A link keeps the grab's two shells moving together. Design the pin that joins it to a shell's pair of lugs.

Start from the front lug's outer face and measure inward. The front lug runs from 0 to 25 mm, the link's hardened bush from 26 to 76 mm, and the rear lug from 77 to 102 mm. All bores are 50 mm. The bush has a grease groove at its middle, 51 mm in. On the front face lies a 10 mm keeper plate with a 30.3 mm hole, bolted to the lug; it must hold the pin both lengthways and against turning.

If a stone jams one shell, the link pulls or pushes with 457 kN. The joint swings through less than a quarter turn, in grit and water. Our grease nipples are M10x1. 400 a year.

Bending decides the material. Half the force acts on an arm of 26 mm, from the lug's middle to the quarter point of the bush: 228 kN × 26 mm / 12,100 mm³ = 490 MPa. Structural steel would yield, so the pin is 34CrNiMo6, hardened and tempered to a yield of at least 1,000 MPa, turned and ground.

The shank is 49.8 mm in diameter, 0.2 mm under the bores, and 102 mm long, so it fills both lugs and ends flush. A 30 mm spigot, 10 mm long, enters the keeper plate and is welded there, which stops the pin sliding and turning with one bolt.

Grease enters through an M10x1 thread in the spigot's end. A 9 mm hole leads it down the axis, where bending is least, and a 5 mm cross hole lets it out 51 mm in, at the bush's groove.

That cross hole opens where the pin bends most. In line with the link's pull, its edge would see about 2.5 × 490 = 1,200 MPa, past even this steel's yield, and repeated jams could crack the pin there. So the hole lies square to the link's pull at mid-swing. Seen from the front, that pull runs about 30° anticlockwise of the line from the pin to the keeper plate's bolt, so the hole is drawn 60° clockwise of that line. The pin is turned to this angle before the plate is welded on, and the bolt then keeps the hole within 45° of square. At 45° the edge still sees 1,200 MPa × sin 45° = 850 MPa. 42CrMo4 of this thickness would yield there, at about 650 MPa, hence the stronger 34CrNiMo6. It can crack if welded cold, so spigot and plate are preheated to about 300 °C and cooled slowly. How many jams the hole's edge then outlasts is still to be tested.

CAD program (OpenSCAD, mm):

```openscad
// Link pin. Z = 0 is the front lug's outer face; the shank runs inward toward -Z, the spigot outward toward +Z. +X points to the keeper plate's bolt.

$fn = 96;

NIPPLE_THREAD_D = 10;
NIPPLE_THREAD_DEPTH = 9;
PIN_PLAY = 0.2;
DRILL_POINT = 118;
LINK_PIN_D = 50;
GREASE_WAY = 9;
SPIGOT_D = 30;
FLAG_T = 10;
LINK_T = 50;
LINK_GAP = 1;
LINK_LUG_T = 25;
CHAMFER = 1;
OUTLET_ANGLE = -60;  // 60 degrees clockwise of the plate's bolt, which is square to the link's pull at mid-swing

LINK_PIN_HALF = LINK_T / 2 + LINK_GAP + LINK_LUG_T;

// The turned pin; its ends and its shoulder's edge are chamfered.
module shank() {
    r = (LINK_PIN_D - PIN_PLAY) / 2;
    spigot_r = SPIGOT_D / 2;
    bottom = -2 * LINK_PIN_HALF;
    rotate_extrude()
        polygon([
            [0, bottom],
            [r - CHAMFER, bottom],
            [r, bottom + CHAMFER],
            [r, -CHAMFER],
            [r - CHAMFER, 0],
            [spigot_r, 0],
            [spigot_r, FLAG_T - CHAMFER],
            [spigot_r - CHAMFER, FLAG_T],
            [0, FLAG_T]
        ]);
}

// A drilled hole from the origin along +Z, with its drill point.
module drill(d, depth) {
    point = d / 2 / tan(DRILL_POINT / 2);
    rotate_extrude()
        polygon([[0, -2], [d / 2, -2], [d / 2, depth], [0, depth + point]]);
}

// From a nipple in the pin's end to the middle of its bush; the outlet is five diameters deep, within reach of a deburring tool.
module grease_holes() {
    translate([0, 0, FLAG_T])
        rotate([180, 0, 0]) {
            drill(GREASE_WAY, FLAG_T + LINK_PIN_HALF + 3);
            translate([0, 0, -2])
                cylinder(d = NIPPLE_THREAD_D, h = NIPPLE_THREAD_DEPTH + 2);
        }
    rotate([0, 0, OUTLET_ANGLE])
        translate([LINK_PIN_D / 2, 0, -LINK_PIN_HALF])
            rotate([0, -90, 0])
                drill(LINK_PIN_D / 10, LINK_PIN_D / 2);
}

difference() {
    shank();
    grease_holes();
}
```
